One phase of a servo motor's supply has to pass from the outside plug, through a plastic socket, to a clip inside the housing. Design that conductor.

Heights count from the housing's outer face. The plug's contact takes tabs of 2 x 0.5 and needs the end at +4.5. The clip inside takes the same tab. It is 4.5 long, centred at -11.5, and lies 2.9 further along the shaft than the plug's contact. The socket's solid floor, which has to carry the conductor, runs from -1.7 to +1.4.

The current is 4.2 A continuous and 13.4 A at peaks. The plug is pushed on and drawn off many times, and the conductor must not move with it. The next phase is 3.7 away, on the flat side. Three go in each motor, 180,000 a year.

Plug and clip take the same 2 x 0.5 mm tab, so one flat piece of 0.5 mm brass can be both contacts, with no joint between them. It is blanked in one plane, without bends, then tumbled and tinned.

The 2.9 mm offset is taken by a sideways jog from -0.9 to +0.6. That lies wholly in the socket's floor, so once the plastic is moulded round it, the jog locks the blade against both push and pull.

The jog is also the narrowest section that carries the whole current: 1.5 x 0.5 = 0.75 mm², or 5.6 A/mm² at 4.2 A, which is modest for such a short piece.

The tail ends at -12.5 and so reaches 3.25 mm into the clip. Both ends taper over 0.6 mm to a tip 1.2 wide, to find their contacts. Lying flat side to flat side, neighbours at 3.7 pitch keep 3.2 mm between them.

The model, in OpenSCAD:

```openscad
// Power blade, drawn lying flat: Y is the height from the housing's outer face, X runs along the shaft from the middle of the plug's contact.

$fn = 96;

PUNCH_R = 0.25;
BLADE_W = 2;
BLADE_T = 0.5;
BLADE_TOP = 4.5;
BLADE_TAIL = -12.5;
BLADE_JOG = 2.9;
BLADE_JOG_Z = [-0.9, 0.6];
BLADE_POINT = [0.4, 0.6];

// A polygon with rounded corners.
module rounded(points, radius) {
    offset(r = -radius) offset(delta = radius)
        offset(r = radius) offset(delta = -radius)
            polygon(points);
}

// The corners of a blade's end, anticlockwise.
function pointed(x, end) =
    let (
        side = end > 0 ? 1 : -1,
        half = BLADE_W / 2,
        across = BLADE_POINT[0],
        along = BLADE_POINT[1]
    )
    [for (p = [[half, along], [half - across, 0], [across - half, 0], [-half, along]])
        [x + side * p[0], end - side * p[1]]];

// A blade, its jog that anchors it in the socket, and its tail, which plugs into the clip inside the housing.
function blade_points() =
    let (half = BLADE_W / 2, low = BLADE_JOG_Z[0], high = BLADE_JOG_Z[1])
    concat(
        [[-half, low], [BLADE_JOG - half, low]],
        pointed(BLADE_JOG, BLADE_TAIL),
        [[BLADE_JOG + half, high], [half, high]],
        pointed(0, BLADE_TOP)
    );

module blade() {
    linear_extrude(height = BLADE_T)
        rounded(blade_points(), PUNCH_R);
}

blade();
```
